When a machine's sliding door shuts, this part enters a guard-locking switch, whose bolt then holds the door. The switch is fixed; its slot is 5 mm wide and 18 mm high, and the bolt needs a window of 12 x 8 mm centred on the slot, 21 mm in from the mouth. The door carries a steel bar whose flat face is level with one side of the tongue's path, 1 mm inside the slot's wall. The bar spans heights from 21 to 51 mm above the slot's middle, passes over the switch and continues beyond the mouth. Someone may haul on the locked door with 500 N. Each machine has a left and a right door, so 240 are needed a year, and one shape for both is welcome.

The tongue must reach down from the bar and then sideways into the slot, all in one plane. A flat L does that, laser cut from 3 mm DC01 and welded to the bar's face. It has no bend and its two faces are alike, so the same piece turned round serves the other door.

Three millimetres in a 5 mm slot, and a finger 16 mm high in 18 mm, leave 1 mm all round for the door's play. The finger is 40 mm long and goes 35 mm into the switch, so the upright stays 5 mm clear of the mouth. Beyond the window, 8 mm of metal remains for the bolt to pull on.

The upright is 25 mm wide and overlaps the bar by 29 mm. With 500 N at the bolt, it bends most at the bar's lower edge: 500 x 21 / 312 = 34 N/mm², which plain sheet carries easily.

CAD program (OpenSCAD, mm):

```openscad
// Door tongue, as it stands in the right door's switch.
// x = 0 is the machine's middle, so the slot's mouth is at x = 375; z = 0 is the slot's middle.

$fn = 96;

DOOR_SWITCH_X = 330;
SHEET = 3;
x = DOOR_SWITCH_X + 10;
eps = 0.01;

// Rounds the outer corners of a profile.
module round_outer(r) {
    offset(r = r) offset(delta = -r) children();
}

// Rounds the inner corners of a profile.
module round_inner(r) {
    offset(r = -r) offset(delta = r) children();
}

// Extrudes an x, z profile along Y, centred on y = 0.
module prism(thickness) {
    rotate([90, 0, 0])
        linear_extrude(height = thickness, center = true)
            children();
}

module door_tongue() {  // the switch's bolt drops into its window
    difference() {
        prism(SHEET)
            round_outer(4)
                round_inner(3)
                    polygon([
                        [x, -8], [x + 65, -8], [x + 65, 50],
                        [x + 40, 50], [x + 40, 8], [x, 8]
                    ]);
        prism(SHEET + 2 * eps)
            round_outer(1)
                translate([x + 8, -4])
                    square([12, 8]);
    }
}

door_tongue();
```
